A drone stands on two legs, and each needs a joint between its tube and the frame.

- The frame's lower face is flat. Four M4 bolts come down through it, at ±12 mm across the craft and ±17 mm fore and aft of a centre point.
- The leg is a carbon tube, 25 mm outside and 23 mm inside. Its axis passes through that point and leans outward 20.5 degrees from upright. Its upper end stops 27 mm from the face, measured along the leg.
- Lower down, the leg leaves the hull through a slot 33 mm wide.
- In a 2 g landing the skid pushes up with 147 N, 177 mm outboard of the centre point and up to 165 mm fore or aft of it.
- The leg must come out for service with a hand tool, and its tube may not be drilled here.
- 600 a year, outdoors.

The landing makes 147 N x 177 mm = 26 N m across the craft and up to 24 N m fore and aft. On bolts 24 and 34 mm apart that is 540 + 360 = 900 N for the worst one, so they get M4 threads 10 mm deep in a head of 40 x 44 mm. The head's top is cut 20.5 degrees off square to the bore and lies flat on the frame.

An undrilled tube has to be clamped. The collar grips 48 mm of it, has a 2.5 mm wall and measures 30 mm outside, so it passes the 33 mm slot. Above the tube the bore narrows to 23 mm, and that step stops the tube. One 1.5 mm saw cut opens the collar through a rib on its inboard side, and two M3 screws across the rib close it. The hold is friction only, which is a limit I accept.

At 600 a year I mill it from 6061 block: the collar first, then the head with the part tilted.

CAD program (CadQuery, mm):

```python
"""Leg socket. A slit collar along the leg, under a head that lies flat on the frame's lower face.

The origin is on the leg's axis at the collar's lower end, 75 mm along the leg from the centre point on the frame; z runs up the leg, x outboard.
"""

import math
import cadquery as cq

ARM_Z = 506  # height of the drone's arms above the ground, from which the frame's height follows
SKID_Z = 14.5
LEG_SPLAY = 20.5
M3_CLEAR = 3.4
BRACKET = 32
TUBE_D = 25
EDGE = 0.5  # lead-ins and broken edges
PLATE_T = 1.5
LOWER_TOP = ARM_Z - BRACKET / 2
LOWER_Z = LOWER_TOP - PLATE_T
LEG_FOOT, LEG_TUBE_L, LEG_GRIP = 12, 467, 48  # the tube starts this far above the skid's axis
LEG_L = (LOWER_Z - SKID_Z) / math.cos(math.radians(LEG_SPLAY))
LEG_SOCKET_AT = LEG_FOOT + LEG_TUBE_L - LEG_GRIP
LEG_SOCKET_H = LEG_L - LEG_SOCKET_AT
LEG_SOCKET_D, LEG_SOCKET_CORE, LEG_HEAD_Z, LEG_HEAD, LEG_HEAD_X, LEG_HEAD_R = 30, 23, 60, (40, 44), -2, 5
LEG_RIB_W, LEG_RIB_TO, LEG_RIB_ROOT = 12, -22, 7.5
PINCH_SEAT_D = 6
LEG_PINCH, LEG_SLIT, SLIT_SAW_D, SLIT_SAW_AT = [(-17.5, 6), (-17.5, 18)], 1.5, 50, (-29, 20)
LEG_SCREWS, LEG_THREAD = [(x, y) for x in (-12, 12) for y in (-17, 17)], 10


def turned(profile):
    """A solid of revolution from (radius, along) points."""
    return cq.Workplane("XZ").polyline(profile).close().revolve(360, (0, 0, 0), (0, 1, 0))


LEG_SEAT = cq.Plane(
    origin=(0, 0, LEG_SOCKET_H),
    xDir=(math.cos(math.radians(LEG_SPLAY)), 0, -math.sin(math.radians(LEG_SPLAY))),
    normal=(math.sin(math.radians(LEG_SPLAY)), 0, math.cos(math.radians(LEG_SPLAY))),
)

rib = cq.Workplane("XY").center(LEG_RIB_TO / 2, 0).rect(-LEG_RIB_TO, LEG_RIB_W).extrude(LEG_HEAD_Z)
collar = (
    cq.Workplane("XY")
    .circle(LEG_SOCKET_D / 2)
    .extrude(LEG_HEAD_Z)
    .union(rib)
    .edges("|Z")
    .filter(lambda e: LEG_RIB_TO + 1 < e.Center().x < 0)
    .fillet(LEG_RIB_ROOT)
)
head = (
    cq.Workplane("XY", origin=(LEG_HEAD_X, 0, LEG_HEAD_Z))
    .rect(*LEG_HEAD)
    .extrude(30)
    .edges("|Z")
    .fillet(LEG_HEAD_R)
    .cut(cq.Workplane(LEG_SEAT).rect(100, 100).extrude(50))
)

bore = turned([
    (0, 0),
    (TUBE_D / 2 + EDGE, 0),
    (TUBE_D / 2, EDGE),
    (TUBE_D / 2, LEG_GRIP),
    (LEG_SOCKET_CORE / 2, LEG_GRIP),
    (LEG_SOCKET_CORE / 2, 100),
    (0, 100),
])
screws = cq.Workplane(LEG_SEAT).pushPoints(LEG_SCREWS).circle(4 / 2).extrude(LEG_THREAD + 0.5, both=True)  # M4
slit = (
    cq.Workplane("XZ")
    .center(SLIT_SAW_AT[0], 0)
    .slot2D(2 * SLIT_SAW_AT[1] + SLIT_SAW_D, SLIT_SAW_D, 90)
    .extrude(LEG_SLIT / 2, both=True)
)
socket = collar.union(head).cut(bore).cut(screws).cut(slit)

for d, way in ((3, 1), (M3_CLEAR, -1)):  # M3 in one cheek, clear in the other
    socket = socket.cut(cq.Workplane("XZ").pushPoints(LEG_PINCH).circle(d / 2).extrude(way * LEG_RIB_W))

# seats for the screw heads
seats = (
    cq.Workplane("XZ")
    .workplane(offset=-LEG_RIB_W / 2)
    .pushPoints(LEG_PINCH)
    .circle(PINCH_SEAT_D / 2)
    .extrude(-LEG_RIB_W)
)

result = socket.cut(seats)
```
